- Joins three wafer-carrying arms to the spindle of a cleanroom pre-aligner; 150 a year.
- Datum: the spindle's upper face, on its axis, z up.
- Spindle: pilot 12 across and 3 high; three M3 threads on radius 12.5, 60° from the arms.
- Arms, 120° apart: 15.9 wide, 2.8 thick, starting at radius 22.5 with 3.5 corners. Each has a 2.5 dowel hole at radius 30.3 and M2 threads at 25.3 and 35.3.
- Lift hub, underneath: 83 across, bore 40.5, top at z 2.6, rising by 10. Air is drawn down through its bore. Its three levelling screws, on radius 38, are set from above with the rotor fitted.
- Wafer: underside at z 28.3. A robot's hand needs 9 free below it.
- Worst load: a wiping hand, 20 N down at radius 153.

Height decides this hub. The lift hub rises to z 12.6, and the robot's hand leaves nothing above 19.3. The disc lies between, from z 13.3 to 17.8: 0.7 mm clear below, and 10.5 mm free under the wafer.

It is turned from 6061-T6, with the arm pockets milled afterwards, and anodised. A neck of 38.5 mm carries the disc and leaves a 1 mm ring for air in the lift hub's bore.

The pockets are 2.8 mm deep, so the arms lie flush and take nothing from the hand's room. The 1.7 mm floor under them still holds countersunk M2 heads, 1.24 deep. A hand on an arm tips it over the hub's rim at radius 41.5. If the inner screw held it alone, it would take 20 x 111.5 / 16.2 = 138 N.

The spindle's M3 screws are sunk 11 mm from the top. Three 4 mm holes on radius 38 let a key through to the levelling screws.

CAD program (CadQuery, mm):

```python
"""Rotor hub."""

import cadquery as cq

PRESS = 0.02  # comes off the holes that grip a dowel
EDGE = 0.4
CLEAR = {2: 2.4, 2.5: 2.9, 3: 3.4, 4: 4.5}
SUNK_HEAD = 2.24
HUB_D = 83
ROTOR_TOP, ROTOR_DISC, NECK_D, NECK_Z = 160.8, 4.5, 38.5, 143
HUB_SCREW_R, HUB_SCREW_TURN, HUB_BORE_D, HUB_BORE_DEPTH = 12.5, 60, 7, 11
KEY_HOLE_D, KEY_HOLE_TURN, CENTRE_HOLE_D = 4, 30, 3
LEVEL_R = 38
ARM_T = 2.8
ARM_W = 16
ARM_ROOT = 22.5
ARM_ROOT_R = 3.5
ARM_SEAT, ARM_SCREW_R, ARM_DOWEL_R, DOWEL_D = ARM_ROOT - 0.1, (25.3, 35.3), 30.3, 2.5
SPINDLE_PILOT = 12
SPINDLE_PILOT_L = 3


def turned(*steps):
    """A round piece, from the (diameter, z) pairs of its half section."""
    return cq.Workplane("XZ").polyline([(d / 2, z) for d, z in steps]).close().revolve(360, (0, 0, 0), (0, 1, 0))


def arm_seats(part, top, under):
    """Three pockets in a hub, each with a dowel between two screws from below."""
    pocket = (
        cq.Workplane("XY", origin=(ARM_SEAT, 0, top - ARM_T))
        .box(HUB_D / 2, ARM_W, ARM_T, centered=(False, True, False))
        .edges("|Z")
        .fillet(ARM_ROOT_R)
    )
    for angle in (0, 120, 240):
        part = part.cut(pocket.rotate((0, 0, 0), (0, 0, 1), angle))

    part = (
        part.copyWorkplane(cq.Workplane("XY", origin=(0, 0, top)))
        .polarArray(ARM_DOWEL_R, 0, 360, 3)
        .hole(DOWEL_D - PRESS, top - under)
    )
    below = cq.Workplane(cq.Plane(origin=(0, 0, under), xDir=(1, 0, 0), normal=(0, 0, -1)))
    for r in ARM_SCREW_R:
        part = part.copyWorkplane(below).polarArray(r, 0, 360, 3).cskHole(CLEAR[2], SUNK_HEAD * 2, 90, top - under)
    return part


top = ROTOR_TOP - NECK_Z
under = top - ROTOR_DISC

part = turned(
    (SPINDLE_PILOT + 2 * EDGE, 0),
    (NECK_D - 2 * EDGE, 0),
    (NECK_D, EDGE),
    (NECK_D, under),
    (HUB_D - 2 * EDGE, under),
    (HUB_D, under + EDGE),
    (HUB_D, top - EDGE),
    (HUB_D - 2 * EDGE, top),
    (CENTRE_HOLE_D, top),
    (CENTRE_HOLE_D, SPINDLE_PILOT_L + 1),
    (SPINDLE_PILOT, SPINDLE_PILOT_L + 1),
    (SPINDLE_PILOT, EDGE),
)
part = arm_seats(part, top, under)

above = cq.Workplane("XY", origin=(0, 0, top))
part = (
    part.copyWorkplane(above)
    .polarArray(HUB_SCREW_R, HUB_SCREW_TURN, 360, 3)
    .cboreHole(CLEAR[3], HUB_BORE_D, HUB_BORE_DEPTH)
)
part = (
    part.copyWorkplane(above)
    .polarArray(LEVEL_R, KEY_HOLE_TURN, 360, 3)
    .hole(KEY_HOLE_D, ROTOR_DISC)  # a key reaches the levelling screws through these
)

result = part
```
